The shaft of a flat servomotor carries one rotor disc between two bearings. Depths are in mm behind the mounting face.
- Customer's hub: 19 k6 from −44.5 to −4.5, ending at a square shoulder; key 6 × 6 × 32, seat 3.5 deep; M6 end hole.
- Lip seal: 24 across, −1.5 to 3.5.
- Front bearing: bore 25, 8 to 23.
- Disc: bore 31, 24 to 29, pulled rearward by up to 1.7 kN; three M5 screws from behind, on circle 40 from 60°, and a 4 mm dowel at 0°.
- Rear bearing: bore 20, 53.5 to 68.5; it takes all thrust.
- Resolver rotor: bore 12, 73 to 89, with an M10 × 1 nut 5 high.

Behind the disc the stator's bore is 57 across. The hub brings 400 N at mid-length, 150 N axially and 13.5 N m at peak, at 3,000 rpm. 2,000 a year.

Diameters step down from a flange in the middle, so the disc and front bearing slide on from the front, and the rear bearing and resolver from the back. I turn it from C45 bar, which can be induction-hardened under the seal lip, and grind the fits between centres.

The disc's pull decides the flange's side. It stands behind the disc, 49 mm across and 5 mm thick, so the pull presses the joint together and the screws only clamp. That leaves 4 mm to the stator's bore. The 28 mm body then ends in the shoulder that pushes on the rear bearing.

Reliefs 1.5 mm wide and 0.25 mm deep let the wheel run out at the hub's shoulder and at both bearings' shoulders. The one at the hub's shoulder leaves 18.5 mm. There 400 N × 20 mm gives 13 MPa in bending, and 13.5 N m adds 11 MPa in torsion, both low for C45. The dowel is pressed into the flange; the M5 holes have clearance.

The model, in CadQuery:

```python
"""Shaft."""

import math
import cadquery as cq

SPIGOT_H = 2.5
END_D, END_L, END_THREAD, END_DEPTH = 19, 40, 6, 16  # IEC 60072 shaft end 19 k6 x 40, centre hole DIN 332 M6
TRACK_D, SEAT_PROUD = 24, 2  # the seal's track ends in a square seat for the hub, ahead of the spigot
END_CENTRE_D, TAIL_CENTRE_D = 8.8, 4  # 60 degree centres for grinding
KEY_W, KEY_L, KEY_DEPTH = 6, 32, 3.5  # DIN 6885 A
FRONT_JOURNAL_D = 25
REAR_JOURNAL_D = 20
BEARING_W = 15
FRONT_BEARING_Z, REAR_BEARING_Z = 8, 53.5
PILOT_D, COLLAR_D, COLLAR_T, BODY_D = 31, 49, 5, 28  # the rotor disc's pilot and flange
HUB_PCD = 40
HUB_SCREW = 5
DOWEL_D = 4
NECK_D = 16
NUT_D = 10
NUT_PITCH = 1
TAIL_Z = 95.5
RELIEF_W, RELIEF_H = 1.5, 0.25  # run-outs for the grinding wheel
HUB_T = 5
RESOLVER_W = 16
RESOLVER_BORE = 12
RESOLVER_Z = 73
SLIP = 0.04
PRESS = 0.01
LEAD_IN = 0.5
EDGE = 0.3
PITCH = {2.5: 0.45, 3: 0.5, 4: 0.7, 5: 0.8, 6: 1}  # ISO 261
CLEARANCE = {3: 3.4, 5: 5.5}  # ISO 273
PILOT_Z = FRONT_BEARING_Z + BEARING_W
HUB_Z = PILOT_Z + 1
COLLAR_Z = HUB_Z + HUB_T
SEAT_Z = -SPIGOT_H - SEAT_PROUD
SHAFT_Z = SEAT_Z - END_L
KEY_Z = SHAFT_Z + END_L / 2
NUT_Z = RESOLVER_Z + RESOLVER_W


def sin(angle):
    return math.sin(math.radians(angle))


def cos(angle):
    return math.cos(math.radians(angle))


def tan(angle):
    return math.tan(math.radians(angle))


def polar(radius, angle):
    return radius * cos(angle), radius * sin(angle)


def circle_of(diameter, count, start=0):
    return [polar(diameter / 2, start + 360 * k / count) for k in range(count)]


HUB_HOLES = circle_of(HUB_PCD, 3, 60)
DOWEL_HOLE = (HUB_PCD / 2, 0)


def turned(points):
    """A solid of revolution about the axis from (radius, z) points."""
    return cq.Workplane("XZ").polyline(points).close().revolve(360, (0, 0, 0), (0, 1, 0))


def tapped_centre(size, depth, centre_d, z):
    """A tapped centre hole that goes up from z, drilled two pitches deeper than the thread."""
    thread, drill = size / 2, (size - PITCH[size]) / 2
    drill_end = z + depth + 2 * PITCH[size]
    return turned([
        (0, z), (centre_d / 2, z), (thread, z + (centre_d / 2 - thread) / tan(30)),
        (thread, z + depth), (drill, z + depth), (drill, drill_end), (0, drill_end + drill / tan(59))])


def run_out(radius, z, way):
    """(radius, z) through the groove at the foot of a shoulder, in the order of rising z; way is -1 if it lies before the shoulder."""
    return [(radius - RELIEF_H, z), (radius - RELIEF_H, z + way * RELIEF_W), (radius, z + way * RELIEF_W)][::way]


def shaft_profile():
    """(radius, z) along the finished shaft, from the drive end to the tail."""
    end, front, rear = ((d + PRESS) / 2 for d in (END_D, FRONT_JOURNAL_D, REAR_JOURNAL_D))
    track, pilot, c = TRACK_D / 2, (PILOT_D - SLIP / 2) / 2, LEAD_IN
    collar, body, neck, seat, nut = COLLAR_D / 2, BODY_D / 2, NECK_D / 2, (RESOLVER_BORE - SLIP / 2) / 2, NUT_D / 2
    journal_end, root = REAR_BEARING_Z + BEARING_W - c, nut - 0.75 * NUT_PITCH
    return [
        (end - 1, SHAFT_Z), (end, SHAFT_Z + 1), *run_out(end, SEAT_Z, -1), (track - 0.4, SEAT_Z), (track, SEAT_Z + 1.2),
        (track, FRONT_BEARING_Z - 2), (front, FRONT_BEARING_Z - c), *run_out(front, PILOT_Z, -1),
        (pilot - EDGE, PILOT_Z), (pilot, PILOT_Z + EDGE), (pilot, COLLAR_Z),
        (collar - c, COLLAR_Z), (collar, COLLAR_Z + c), (collar, COLLAR_Z + COLLAR_T - EDGE), (collar - EDGE, COLLAR_Z + COLLAR_T),
        (body, COLLAR_Z + COLLAR_T), (body, REAR_BEARING_Z - EDGE), (body - EDGE, REAR_BEARING_Z), *run_out(rear, REAR_BEARING_Z, 1),
        (rear, journal_end - 1), (rear - 0.4, journal_end), (neck, journal_end), (neck, RESOLVER_Z), (seat, RESOLVER_Z),
        (seat, NUT_Z - 2 - c), (seat - c, NUT_Z - 2), (root, NUT_Z - 2), (root, NUT_Z), (nut, NUT_Z),
        (nut, TAIL_Z - 0.8), (nut - 0.8, TAIL_Z)]


end_centre = tapped_centre(END_THREAD, END_DEPTH, END_CENTRE_D, SHAFT_Z)
tail_centre = turned([(0, TAIL_Z), (TAIL_CENTRE_D / 2, TAIL_Z), (0, TAIL_Z - TAIL_CENTRE_D / 2 / tan(30))])
keyway = (
    cq.Workplane("XZ", origin=(0, END_D / 2 - KEY_DEPTH, KEY_Z))
    .slot2D(KEY_L, KEY_W - 2 * PRESS, 90)  # P9
    .extrude(-KEY_W)
)
collar_holes = (
    cq.Workplane("XY", origin=(0, 0, COLLAR_Z))
    .pushPoints(HUB_HOLES)
    .circle(CLEARANCE[HUB_SCREW] / 2)
    .extrude(COLLAR_T)
)
dowel_hole = (
    cq.Workplane("XY", origin=(0, 0, COLLAR_Z))
    .pushPoints([DOWEL_HOLE])
    .circle((DOWEL_D - 2 * PRESS) / 2)
    .extrude(COLLAR_T)
)

result = (
    turned([(0, SHAFT_Z), *shaft_profile(), (0, TAIL_Z)])
    .cut(end_centre)
    .cut(tail_centre)
    .cut(keyway)
    .cut(collar_holes)
    .cut(dowel_hole)
)
```
